The idle end of a slide's ball screw runs in a bearing, 26 mm outside and 8 wide, on an axis 41 mm above the slide's underside, and the screw must be free to grow lengthwise by a few tenths of a millimetre. The support stands at height 22 between shoulders 97 mm apart, over M5 threads at x ±42.5, 9 mm behind its front face, with a solid end plate at that face and the guide rails starting 19 mm behind it. Two bumpers, 16 mm across, with M3 screws, meet the table at x ±18, height 58, with up to 7 kN; a cover rests above at height 69.5 with M4 screws at x ±30, 10 mm from the front face, and 300 supports are needed yearly.

The screw's length is fixed at its other end, so here the bearing only has to carry weight and may slide. The 26 mm H7 bore therefore runs right through with no shoulder, which also lets it be bored in one pass.

The block is 18 mm thick, 1 mm less than the room before the rails. Its feet are 96.8 mm wide, 0.2 mm less than the shoulders, so the support can centre itself on the screw before it is screwed down.

Two M5 screws alone would not stop a 7 kN push 36 mm above the feet from tipping a block this thin. Its flat front face leans on the end plate, which takes the thrust. The bumpers sit in seats 3 mm deep, and at least 3 mm of metal remains between seat and bearing bore.

The outline is a simple stepped shape, milled from 6061 plate and anodised. The cover's two M4 threads are in its top.

The model, in FreeCAD:

```python
"""Tail support.

z counts from the slide's underside, y from the middle of the block's thickness: its front face lies at y = -9.
"""

import FreeCAD as App
import Part
from FreeCAD import Vector

TAP_DRILL = {3: 2.5, 4: 3.3, 5: 4.2, 6: 5}
CLEAR = {2.5: 2.9, 3: 3.4, 4: 4.5, 5: 5.5, 6: 6.6}
SINK = {2.5: 5, 3: 6, 4: 7.5, 5: 9.5, 6: 11}
UNDER_TAP = 2  # drilled hole below a blind thread
LEAD_IN = 0.5


def mirrored(points):
    """The points on the left, then on the right."""
    return [(side * x, v) for side in (-1, 1) for x, v in points]


AXIS_Z = 41
RAIL_X, RAIL_Z = 41, 22
RAIL_W = 15
SHOULDER_X = RAIL_X + RAIL_W / 2
LAND_Z = 69.5
COVER_SCREW_X, COVER_SCREW_IN = 30, 10
COVER_THREAD = 9.5
FLOAT_D = 26
FOOT_W, FOOT_TOP, TOWER_W = 2 * SHOULDER_X - 0.2, 37, 74
FOOT_ROW = 42.5
FOOT_SINK = 7
TAIL_T = 18
TAIL_COVER_HOLES = mirrored([(COVER_SCREW_X, COVER_SCREW_IN - TAIL_T / 2)])
TAIL_SCREWS = mirrored([(FOOT_ROW, 0)])
BUMPER_SUNK = 3
BUMPER_SEAT_D = 16.5
BUMPER_THREAD = 9
BUMPER_Z = 58
TAIL_BUMPERS = mirrored([(18, BUMPER_Z)])


# Each place is a point on the surface and the direction into the material.
def on_top(points, z, y=0):
    return [(Vector(u, y + v, z), Vector(0, 0, -1)) for u, v in points]


def on_front(points, y, z=0):
    return [(Vector(u, y, z + v), Vector(0, 1, 0)) for u, v in points]


def on_rear(points, y, z=0):
    return [(Vector(u, y, z + v), Vector(0, -1, 0)) for u, v in points]


CENTRE = [(0, 0)]


def drilled(places, d, depth):
    return [Part.makeCylinder(d / 2, depth, point, inward) for point, inward in places]


def lead_ins(places, d):
    return [Part.makeCone(d / 2 + LEAD_IN, d / 2, LEAD_IN, point, inward) for point, inward in places]


def tapped(places, size, depth):
    return drilled(places, size, depth) + drilled(places, TAP_DRILL[size], depth + UNDER_TAP)


def counterbored(places, size, sink, depth):
    return drilled(places, SINK[size], sink) + drilled(places, CLEAR[size], depth)


def both_halves(corners):
    return [*corners, *[(-u, v) for u, v in reversed(corners)]]


SUPPORT_CORNERS = [(FOOT_W / 2, RAIL_Z), (FOOT_W / 2, FOOT_TOP), (TOWER_W / 2, FOOT_TOP), (TOWER_W / 2, LAND_Z)]

corners = [Vector(u, -TAIL_T / 2, v) for u, v in both_halves(SUPPORT_CORNERS)]
support = Part.Face(Part.makePolygon(corners + corners[:1])).extrude(Vector(0, TAIL_T, 0))

front = on_front(CENTRE, -TAIL_T / 2, AXIS_Z)
rear = on_rear(CENTRE, TAIL_T / 2, AXIS_Z)
support = support.cut(drilled(front, FLOAT_D, TAIL_T))  # H7, right through: the 6000 bearing floats
support = support.cut(lead_ins(front + rear, FLOAT_D))

bumpers = on_rear(TAIL_BUMPERS, TAIL_T / 2)
support = support.cut(drilled(bumpers, BUMPER_SEAT_D, BUMPER_SUNK))
support = support.cut(tapped(bumpers, 3, BUMPER_SUNK + BUMPER_THREAD))

support = support.cut(counterbored(on_top(TAIL_SCREWS, FOOT_TOP), 5, FOOT_SINK, FOOT_TOP - RAIL_Z))
support = support.cut(tapped(on_top(TAIL_COVER_HOLES, LAND_Z), 4, COVER_THREAD))

result = support.removeSplitter()
Part.show(result)
```
